This pole takes a battery cell's positive current out through the lid and closes the opening. Datum: the plane below the lid where a rubber seal ring rests on it, z upwards.
- Ring: bore 17 mm, outside about Ø25 mm when squeezed. Outside it, a plastic land from Ø25.7 mm, inside a Ø29.6 mm rim, stops the pole from rising.
- At z = 5 mm lies an aluminium block, 1.5 mm thick with a 15.1 mm bore. The pole must clamp it for good, metal to metal.
- Its top, at z = 7.2 mm, is flat for a Ø15.5 mm terminal foot, laser welded on a Ø14 mm circle. The foot's Ø11.2 × 1.5 mm spigot needs centring.
- Below, a flat connector is laser welded on a Ø18 mm ring; the pole may reach down to z = −3 mm.
- 157 A continuous, 700 N up or down, electrolyte below the seal.
- 10 million a year.

The pole must conduct, weld and be riveted, so it is soft aluminium 1050-H14, cold formed in one piece.

A Ø29 mm flange carries ring and land. When the terminal is pulled with 700 N, the flange bends at the Ø17 mm body. A strip sum gives 700 × 5.1 / (π × 17) = 67 N·mm per mm, which is 64 MPa at 2.5 mm thickness, about 60% of yield.

At z = 5 mm the body steps down to a Ø15 mm neck. The block lies on this shoulder, so the riveting force passes through metal only. The neck is formed hollow and 0.6 mm too long, then spread over the block into a head Ø17.5 × 0.7 mm.

A pilot keeps the hollow open as a socket, Ø11.4 × 1.7 mm, which centres the foot. The neck still has 75 mm² there, 2.1 A/mm² at 157 A. The underside has a Ø12 × 2 mm hollow inside the connector's weld ring.

The part in FreeCAD (millimetres):

```python
"""Positive pole. Here z = 0 is the flange's underside, 2.5 mm below the brief's datum."""

import FreeCAD as App
import Part
from FreeCAD import Vector

HEIGHT = 204.6
POLE_TOP = 207.2
EDGE = 0.2
FILM, SHEET = 0.1, 0.3
CAN_Z = SHEET + FILM
CASE_H = HEIGHT - 2 * CAN_Z
LID_T = 3  # for 700 N on a pole
LID_TOP = CAN_Z + CASE_H
LID_Z = LID_TOP - LID_T
COLLAR_WALL = 0.8
BLOCK_T = 1.5
BLOCK_Z = LID_TOP + COLLAR_WALL
RIVET_D, RIVET_H = 17.5, POLE_TOP - BLOCK_Z - BLOCK_T
POLE_D, NECK_D = 17, 15  # the block is riveted down on the shoulder between them
FLANGE_D, FLANGE_T = 29, 2.5  # the flange bears a pull of 700 N
HOLLOW_D, HOLLOW_H, COPPER_H = 12, 2, 5.8
SOCKET_D = 11.4
SOCKET_H = 1.7
TRAY_T = 1.2
POLE_Z = LID_Z - TRAY_T - FLANGE_T
POLE_H, SHOULDER_H = POLE_TOP - POLE_Z, BLOCK_Z - POLE_Z


def make_pole_base():
    flange = Part.makeCylinder(FLANGE_D / 2, FLANGE_T)
    flange = flange.makeFillet(EDGE, [e for e in flange.Edges if isinstance(e.Curve, Part.Circle)])
    base = flange.fuse(Part.makeCylinder(POLE_D / 2, COPPER_H))
    return base.cut(Part.makeCylinder(HOLLOW_D / 2, HOLLOW_H)).removeSplitter()


def make_pole_head():
    body = Part.makeCylinder(POLE_D / 2, SHOULDER_H - COPPER_H, Vector(0, 0, COPPER_H))
    neck = Part.makeCylinder(NECK_D / 2, POLE_H - COPPER_H, Vector(0, 0, COPPER_H))
    rivet = Part.makeCylinder(RIVET_D / 2, RIVET_H, Vector(0, 0, POLE_H - RIVET_H))
    rivet = rivet.makeFillet(EDGE, [e for e in rivet.Edges if e.CenterOfMass.z > POLE_H - EDGE])
    socket = Part.makeCylinder(SOCKET_D / 2, SOCKET_H, Vector(0, 0, POLE_H - SOCKET_H))
    return body.multiFuse([neck, rivet]).cut(socket).removeSplitter()


def make_pole_shank():
    """The pole's head before its hollow end is riveted over, round a pilot that keeps the socket."""
    spare = RIVET_H * (RIVET_D ** 2 - NECK_D ** 2) / (NECK_D ** 2 - SOCKET_D ** 2)
    body = Part.makeCylinder(POLE_D / 2, SHOULDER_H - COPPER_H, Vector(0, 0, COPPER_H))
    neck = Part.makeCylinder(NECK_D / 2, POLE_H + spare - COPPER_H, Vector(0, 0, COPPER_H))
    socket = Part.makeCylinder(SOCKET_D / 2, SOCKET_H + spare, Vector(0, 0, POLE_H - SOCKET_H))
    return body.fuse(neck).cut(socket).removeSplitter()


riveted = True

pole = make_pole_base().fuse(make_pole_head() if riveted else make_pole_shank())

result = pole.removeSplitter()
Part.show(result)
```
